A small motor drives a toy quadcopter's propeller through one pair of spur gears. This is the large one, 200,000 a year. Heights are from its underside.

- Ratio 6:1. The pinion is acetal and has 11 teeth, module 0.3, 20° pressure angle, shift +0.3, root diameter 2.67 mm, and spans −0.4 to 2.6.
- Centres 11.55 mm apart, opening by up to about 0.1 mm once assembled.
- Shaft: 2.1 mm knurl, 3.3 mm long, with a 3.0 mm head under the gear.
- Above it, a bronze bush flange 4.4 mm across at height 4.0 takes 0.62 N of lift while turning.
- Room: 10.6 mm radius. The motor's seat hangs to 2.1 above the underside beyond 6.6 mm radius, and the gear floats up 0.2 mm.
- Peak torque 7.2 mN·m at 6,700 rpm; a dab of grease, no oiling later.

Acetal runs well on bronze with little grease, and moulding gives the teeth directly. On the acetal pinion it wears faster than it would on nylon or steel, so the teeth depend on their dab of grease; an endurance run of the greased pair must still show that it lasts. The ratio sets 66 teeth. A shift of −0.3 matches the pinion and keeps the 11.55 mm centres.

Those centres can open by 0.1 mm, so I lengthen the addendum to 1.15 modules, for a tip diameter of 20.3 mm. It still clears the pinion's root by 0.06 mm at nominal centres.

Tooth load is 7.2/9.9 = 0.73 N. On a 1.5 mm face that bends the tooth root at about 6 MPa, so the face can be this narrow. Inside the rim the web is 0.9 mm thick with six 3.6 mm holes, to save mass.

The hub is 3.8 mm long, which covers the whole knurl and leaves 0.2 mm to the bush. Its 4.2 mm end carries the lift at 0.06 MPa. The bore is 2.0 mm, a press on the knurl. Teeth and hub are formed in one mould half so that they run true.

The model, in CadQuery:

```python
"""Main gear."""

import math
import cadquery as cq

DRAFT = 0.6
MODULE = 0.3
GEAR_TEETH = 66
PRESSURE_ANGLE = 20
PROFILE_SHIFT = 0.3
BACKLASH = 0.06
GEAR_ADDENDUM = 1.15  # long, since the gears' centres open by up to about 0.1 mm in assembly
DEDENDUM = 1.35
GEAR_FACE = 1.5
GEAR_WEB = 0.9
GEAR_RIM_R = 8.5
GEAR_HUB_D = 4.2
GEAR_HUB_L = 3.8
GEAR_HOLES = 6
GEAR_HOLE_D = 3.6
GEAR_HOLE_R = 5.3
SHAFT_D = 2.0


def tan(degrees):
    return math.tan(math.radians(degrees))


def polar(radius, degrees):
    return radius * math.cos(math.radians(degrees)), radius * math.sin(math.radians(degrees))


def gear_outline(teeth, shift, addendum):
    """Involute spur teeth, the first on +x; each flank is two arcs through five points of the involute."""
    pitch = MODULE * teeth / 2
    base = pitch * math.cos(math.radians(PRESSURE_ANGLE))
    root, tip = pitch + MODULE * (shift - DEDENDUM), pitch + MODULE * (shift + addendum)
    thickness = MODULE * (math.pi / 2 + 2 * shift * tan(PRESSURE_ANGLE)) - BACKLASH / 2

    def involute(radius):
        angle = math.acos(min(base / radius, 1))
        return math.tan(angle) - angle

    def flank(radius, middle, side):
        return polar(radius, middle + side * math.degrees(thickness / (2 * pitch) + involute(pitch) - involute(radius)))

    step = 360 / teeth
    radii = [root + (tip - root) * (k / 4) ** 1.5 for k in range(5)]
    outline = cq.Workplane("XY").moveTo(*flank(root, 0, -1))
    for k in range(teeth):
        rising = [flank(r, k * step, -1) for r in radii]
        falling = [flank(r, k * step, 1) for r in reversed(radii)]
        outline = (
            outline.lineTo(*rising[0]) if k else outline
        )
        outline = (
            outline.threePointArc(rising[1], rising[2])
            .threePointArc(rising[3], rising[4])
            .lineTo(*falling[0])
            .threePointArc(falling[1], falling[2])
            .threePointArc(falling[3], falling[4])
        )
    return outline.close()


# the hub is drafted, widening toward the web
hub_length = GEAR_HUB_L - GEAR_WEB
hub = (
    cq.Workplane("XY")
    .workplane(offset=GEAR_WEB)
    .circle(GEAR_HUB_D / 2 + hub_length * tan(DRAFT))
    .extrude(hub_length, taper=DRAFT)
)

gear = (
    gear_outline(GEAR_TEETH, -PROFILE_SHIFT, GEAR_ADDENDUM)
    .extrude(GEAR_FACE)
    .faces(">Z")
    .workplane(origin=(0, 0, 0))
    .circle(GEAR_RIM_R)
    .cutBlind(GEAR_WEB - GEAR_FACE)
    .union(hub)
    .faces("<Z")
    .workplane(origin=(0, 0, 0))
    .polarArray(GEAR_HOLE_R, 0, 360, GEAR_HOLES)
    .hole(GEAR_HOLE_D)
    .faces("<Z")
    .workplane(origin=(0, 0, 0))
    .hole(SHAFT_D)
)

result = gear
```
